- Standing ring of a high-shear mixing head: a rotor draws sample in from below and flings it out through this part.
- Heights are from the head's lower tip.
- Rotor: 29.4 mm across from 1 to 20 mm, with claws up to 16 mm; hub 14 mm across up to 28 mm. It turns at 18,000 rpm, clockwise from above, up to 0.1 mm off centre.
- PTFE bush: 11 mm across from 29 to 42 mm, flange 13 mm across to 44 mm, slit 2.5 mm wide along its length. A 2 × 8 mm pin in the slit must stop it turning, clear of the 8 mm journal inside.
- Tube: end face at 44 mm, 14.8 mm nose to 47 mm, M16 × 1 left-hand to 56 mm, then 16 mm plain.
- Sample must wet the bush at 60 mm immersion.
- The head enters a 40 mm vessel mouth.
- Drag up to 0.68 N m; the 45 N drive may rest on the tip.
- Food contact, 121 °C autoclave; 1,000 a year.

Shear comes from a narrow gap and sharp openings, so this is a turned part in stainless steel 304, slit with a saw and polished.

- **Gap:** a 30 mm bore leaves 0.3 mm round the rotor, and about 0.2 mm when it runs 0.1 mm off centre.
- **Slots:** twelve, 2.5 mm wide and 18 mm high, cover the full height of the claws. They are open at the tip, so a saw cuts opposite pairs in six straight passes.
- **Outside:** 36 mm leaves 2 mm each side in the vessel mouth and a 3 mm wall. Above the chamber it tapers to a 25 mm neck.
- **Tube joint:** the tube lands on a ledge at 44 mm and traps the bush flange. Drag tightens the left-hand thread. Above it, a 16.1 mm bore, 6 mm long, guides the plain part of the tube.
- **Bush:** a 3 mm feed hole, its top at 40 mm, leads sample into the slit. The pin is pressed into a 1.98 mm hole at 34 mm; flush with the neck, it ends 0.5 mm short of the journal.

The model, in build123d:

```python
"""Stator."""

from build123d import *

STATOR_D, STATOR_BORE, STATOR_L, NECK_D, CHAMBER_H, STATOR_FLOOR = 36, 30, 61, 25, 22, 44
SLOTS, SLOT_H, SLOT_W = 12, 18, 2.5
BUSH_L = 15
FEED_D = 3
FEED_Z = 38.5
BUSH_PIN_HOLE = 1.98
BUSH_PIN_Z = 34
TUBE_D = 16
STATOR = ([(STATOR_D, 0), (STATOR_D, 24), (NECK_D, 32), (NECK_D, STATOR_L, 0.5)],
          [(STATOR_BORE, 0), (STATOR_BORE, CHAMBER_H), (20, CHAMBER_H), (20, STATOR_FLOOR - BUSH_L), (11, STATOR_FLOOR - BUSH_L),
           (11, STATOR_FLOOR - 2), (13.2, STATOR_FLOOR - 2), (13.2, STATOR_FLOOR), (15, STATOR_FLOOR), (15, STATOR_FLOOR + 2.5),
           (TUBE_D, STATOR_FLOOR + 2.5), (TUBE_D, STATOR_FLOOR + 11), (TUBE_D + 0.1, STATOR_FLOOR + 11), (TUBE_D + 0.1, STATOR_L, 0.3)])
UP = (Align.CENTER, Align.CENTER, Align.MIN)


def polygon(corners, plane=Plane.XY, soften=fillet):
    """A face through corners (x, y) or (x, y, size of the corner's fillet or chamfer)."""
    with BuildSketch(plane) as sketch:
        with BuildLine():
            Polyline([c[:2] for c in corners], close=True)
        make_face()
        for x, y, size in [c for c in corners if len(c) == 3]:
            soften(sketch.vertices().sort_by_distance((x, y, 0))[0], size)
    return sketch.sketch


def half_section(outside, inside):
    return polygon([(d / 2, *rest) for d, *rest in outside + inside[::-1]], Plane.XZ, chamfer)


with BuildPart() as stator:
    revolve(half_section(*STATOR), Axis.Z)
    with PolarLocations(STATOR_D / 2, SLOTS):
        Box(10, SLOT_W, SLOT_H, align=UP, mode=Mode.SUBTRACT)
    for z, d in ((FEED_Z, FEED_D), (BUSH_PIN_Z, BUSH_PIN_HOLE)):
        with Locations(Location((0, NECK_D / 2, z), (-90, 0, 0))):
            Hole(d / 2, NECK_D / 2)

result = stator.part
```
